To stop a robot's elbow at both ends of its travel, a key reaches from the fixed cheek into a groove in the turning housing and carries a polyurethane buffer at each end, 16 mm long, 7 wide and 14 deep. The groove is 9 mm wide and 15 deep on a 59 mm radius, and at the end of travel its end wall stands 28.8 mm along the arc from the key's middle; the cheek begins 2 mm outside the housing and is 10 mm thick, and on its outer face a journal flange fills the inner 50 mm of radius and a cable bracket starts at 82. The drive can push with 204 N m, or 3.5 kN at the groove; key and buffers must come out together from outside with the joint left whole, and 300 keys are made each year.

The key must carry 3.5 kN in a narrow groove, so it is steel, C45, milled from bar in two set-ups, the second only for the flange's outer face, and blackened.

- **Nose 24 mm long and 8 wide, reaching 14 mm into the groove.** With a buffer at each end it spans 56 mm, which leaves 0.8 mm of play at the end of travel. The push acts 9 mm below the cheek and bends the nose to 3500 × 9 / (8 × 24² / 6) = 41 MPa.
- **Shank 57 mm long through the cheek.** It is a little longer and wider than the buffers under it, so its slot lets them out with the key.
- **Flange 6 mm thick with two M6.** The screws stand 10 mm outside the groove's radius, 14 mm to each side. The flange's inner edge is cut to 55 mm radius, clear of the journal, and its outer corners stay within 79 mm, clear of the bracket.

The model, in OpenSCAD:

```openscad
// J3 stop key.

$fn = 96;
eps = 0.01;

CLEARANCE = 6.6;  // M6
KEY_W = 8;  // width
KEY_NOSE = 24;  // length of the nose
KEY_FLANGE = 6;  // thickness of the flange
KEY_OUTLINE = [[-16, 31], [2, 31], [17, 21]];  // half the flange, outward and sideways from the nose
KEY_SCREW = [10, 14];
BUFFER = 16;
BUFFER_W = 7;

ELBOW_HALF = 48;
ELBOW_GAP = 50;
J3_JOURNAL_Y = -58;

r = 59;
reach = 14;  // of nose and buffers into the groove
inner = ELBOW_GAP - ELBOW_HALF;  // the cheek's faces, from the next link's side
outer = abs(J3_JOURNAL_Y - 2) - ELBOW_HALF;

function span(length) = length / r * 180 / PI;

function polar(r, angle, centre = [0, 0]) = centre + r * [cos(angle), sin(angle)];

// Points of an arc, without the last one, where the next arc starts.
function arc(r, start, end, centre = [0, 0], steps = 48) =
    [for (i = [0 : steps - 1]) polar(r, start + (end - start) * i / steps, centre)];

module arc_slot(r, start, end, width) {
    polygon(concat(
        arc(r + width / 2, start, end),
        arc(width / 2, end, end + 180, polar(r, end)),
        arc(r - width / 2, end, start),
        arc(width / 2, start + 180, start + 360, polar(r, start))
    ));
}

module shank() {
    half = span(KEY_NOSE / 2 + BUFFER - BUFFER_W / 2);
    arc_slot(r, -half, half, KEY_W);
}

// The shank, cut off square to the buffer at each end.
module nose() {
    difference() {
        shank();
        for (s = [1, -1])
            translate(polar(r, s * span(KEY_NOSE / 2)))
                rotate(s * (90 + span((KEY_NOSE + BUFFER) / 2)))
                    translate([0, -KEY_W])
                        square([2 * BUFFER, 2 * KEY_W]);
    }
}

module flange() {
    offset(r = 2) offset(delta = -2)
        difference() {
            polygon([
                for (s = [-1, 1], i = [0 : 2])
                    let (p = KEY_OUTLINE[s < 0 ? i : 2 - i])
                        [r + p[0], s * p[1]]
            ]);
            circle(r - KEY_W / 2, $fn = 360);
        }
}

module step(low, high) {
    translate([0, 0, low])
        linear_extrude(high - low)
            children();
}

difference() {
    // Nose, shank and flange
    union() {
        step(-reach, inner) nose();
        step(inner, outer) shank();
        step(outer, outer + KEY_FLANGE) flange();
    }
    for (s = [1, -1])
        translate([r + KEY_SCREW[0], s * KEY_SCREW[1], outer - eps])
            cylinder(d = CLEARANCE, h = KEY_FLANGE + 2 * eps);
}
```
